The first reduction in a hobby servo, five to one, needs a wheel driven by the motor's pinion: 10 teeth of module 0.3, 20°, shifted +0.4, 9.0 mm from the wheel's axis. With the wheel's lower face at z = 0, a fixed deck lies at z = -0.3 and another gear at z = 1.4. During assembly the wheel goes down between two fixed flats 15.85 mm apart, then slides sideways through a gap 1.4 mm high. It carries a coaxial steel pinion, entering from above, of 12 teeth, module 0.3, shifted +0.4, trimmed to 3.8 mm over the tips with a 3.09 mm root; the torque is 0.032 N m at stall, the speed 3,300 rpm in grease, the quantity 100,000 a year.

Five to one on a 10-tooth driver means 50 teeth of module 0.3, which also fits the 9.0 mm centres. The shift of -0.4 mirrors the driver's. It also brings the tips down to 15.36 mm, so the wheel passes the flats with about 0.25 mm on each side. Unshifted, it would be 15.6 mm and leave half of that.

The 1.4 mm gap sets the thickness. At 1.0 mm the wheel slides through with 0.2 mm above and below.

The load is small: 0.032 N m / 7.5 mm = 4.3 N on a tooth. Brass C360 carries that, runs well against steel and cuts cleanly, so the wheel is turned, broached and hobbed from bar.

The hole repeats the pinion's 12 teeth, 3.78 mm across for a 0.02 mm press and 3.3 mm inside, clear of the root. The upper face has a 0.3 mm lead-in.

CAD program (CadQuery, mm):

```python
"""First wheel."""

from math import acos, cos, pi, radians, sin, tan
import cadquery as cq

LEAD_IN = 0.3


class Gear:
    def __init__(self, module, teeth, shift):
        self.module = module
        self.teeth = teeth
        self.shift = shift


PRESSURE_ANGLE = 20
WHEEL_1 = Gear(0.3, 50, -0.4)
PINION_1 = Gear(0.3, 12, 0.4)
BACKLASH = 0.02  # off each tooth; the moulded case holds the shafts' centres to 0.03


def tip_d(gear):
    return gear.module * (gear.teeth + 2 + 2 * gear.shift)


def root_d(gear):
    return gear.module * (gear.teeth - 2.5 + 2 * gear.shift)


WHEEL_1_T = 1.0
STUB_1_D = 3.8
WHEEL_1_HOLE = 3.3
STUB_PRESS = 0.02
STUB_PLAY = 0.01


def polar(r, angle):
    return r * cos(angle), r * sin(angle)


def half_tooth(gear, r, play=0):
    """Half the angle that an involute tooth fills at radius r, thickened by play."""
    pressure = radians(PRESSURE_ANGLE)
    pitch_r = gear.module * gear.teeth / 2
    thickness = gear.module * (pi / 2 + 2 * gear.shift * tan(pressure)) - BACKLASH + play
    roll = acos(min(1, pitch_r * cos(pressure) / r))
    return thickness / (2 * pitch_r) + tan(pressure) - pressure - tan(roll) + roll


def toothed(gear, outside_d=None, inside_d=None, play=0):
    """Outline of a spur gear with one tooth on +X, between two diameters."""
    tip, root = (outside_d or tip_d(gear)) / 2, (inside_d or root_d(gear)) / 2
    radii = [root + (tip - root) * k / 4 for k in range(5)]
    step = 2 * pi / gear.teeth
    root_half = half_tooth(gear, root, play)
    outline = cq.Workplane("XY").moveTo(*polar(root, -root_half))
    for n in range(gear.teeth):
        middle = n * step
        rising = [polar(r, middle - half_tooth(gear, r, play)) for r in radii]
        falling = [polar(r, middle + half_tooth(gear, r, play)) for r in reversed(radii)]
        outline = (
            outline.spline(rising[1:], includeCurrent=True)
            .threePointArc(polar(tip, middle), falling[0])
            .spline(falling[1:], includeCurrent=True)
            .threePointArc(polar(root, middle + step / 2), polar(root, middle + step - root_half))
        )
    return outline.close()


def mouth(d, lead=LEAD_IN):
    """The lead-in of a bore that runs from z = 0 along +Z."""
    return (
        cq.Workplane("XZ")
        .polyline([(0, 0), (d / 2 + lead, 0), (d / 2, lead), (0, lead)])
        .close()
        .revolve(360, (0, 0), (0, 1))
    )


def stub_hole(pinion, stub_d, hole_d, top):
    """The toothed hole of a wheel; the pinion enters at top."""
    hole = toothed(pinion, stub_d - STUB_PRESS, hole_d, STUB_PLAY).extrude(top)
    funnel = mouth(hole_d).rotate((0, 0, 0), (1, 0, 0), 180).translate((0, 0, top))
    return hole.union(funnel)


gear = WHEEL_1
thickness = WHEEL_1_T
pinion = PINION_1
stub_d = STUB_1_D
hole_d = WHEEL_1_HOLE

result = toothed(gear).extrude(thickness).cut(stub_hole(pinion, stub_d, hole_d, thickness))
```
